Seal the joint between a motor's rear bell and its encoder cover, which is opened now and then for service.

- The cover's rim is an octagon 109 mm across with 43 mm flats and 3 mm corner radii. On the top flat a pad 44 mm wide rises to 59.5 mm from the centre.
- Inside the joint, the cover stops on a round metal land 100 mm across. This fixes the gap for the gasket at 1.6 mm.
- The cover's screws all lie inside the land.
- The cover's wall is about 3 mm thick at the rim and 5.5 mm at the top of the pad. Its inside corners are rounded to 25 mm.
- The bell's face has eight sinks for bolt heads, 9.5 mm across on a 123 mm circle, 22.5° to either side of the upright and level centre lines. They are open to the outside and reach under the corners of the cover's rim.
- Oil mist and hose water outside, up to about 110 °C.
- It must stay with the cover when that comes off.
- 3,000 a year.

Oil points to nitrile, and a flat joint of constant gap needs no moulded section. The gasket is cut from 2 mm sheet with a steel-rule die. In a 1.6 mm gap it is squeezed by 0.4 mm, a fifth of its thickness.

Its outline follows the cover's rim, connector pad included, so there is no edge to line up by eye. The hole is 101 mm across, 0.5 mm clear of the land all round; rubber caught on the land would hold the cover off its stop. At the bevels this leaves a strip 3.2 mm wide, the narrowest place in the rubber. The seal itself is narrowest beside the pad, where only 2.3 mm is pinched between the cover's inside and a bolt sink. The pinched ring is still unbroken, but that is where to look first for a leak.

The sheet has adhesive on one side and stays on the cover. At 110 °C nitrile ages, so I would renew it whenever the encoder is changed.

The part in OpenSCAD (millimetres):

```openscad
// Cover gasket.

$fn = 192;
eps = 0.01;

LEAD_IN = 0.5;
GASKET_THICK = 2;
PAD_WIDE = 44;
PAD_EDGE = 3;
COVER_SEAT_D = 100;  // the cover's bosses stop on this land, which sets the gasket's squeeze
COVER = 109;
COVER_FLAT = 44;
FEEDBACK_PAD_HIGH = 59.5;

// The outline of the cover's rim; the connector's pad stands on its top flat.
module octagon(across, flat, edge, pad_high) {
    offset(r = edge) offset(delta = -edge)      // outer corners
        offset(r = -edge) offset(delta = edge)  // inner corners
            union() {
                hull() {
                    square([across, flat], center = true);
                    square([flat, across], center = true);
                }
                translate([-PAD_WIDE / 2, 0])
                    square([PAD_WIDE, pad_high]);
            }
}

module cover_gasket() {
    difference() {
        linear_extrude(GASKET_THICK)
            octagon(COVER, COVER_FLAT - 1, PAD_EDGE, FEEDBACK_PAD_HIGH);
        translate([0, 0, -eps])
            cylinder(h = GASKET_THICK + 2 * eps, r = COVER_SEAT_D / 2 + LEAD_IN);
    }
}

cover_gasket();
```
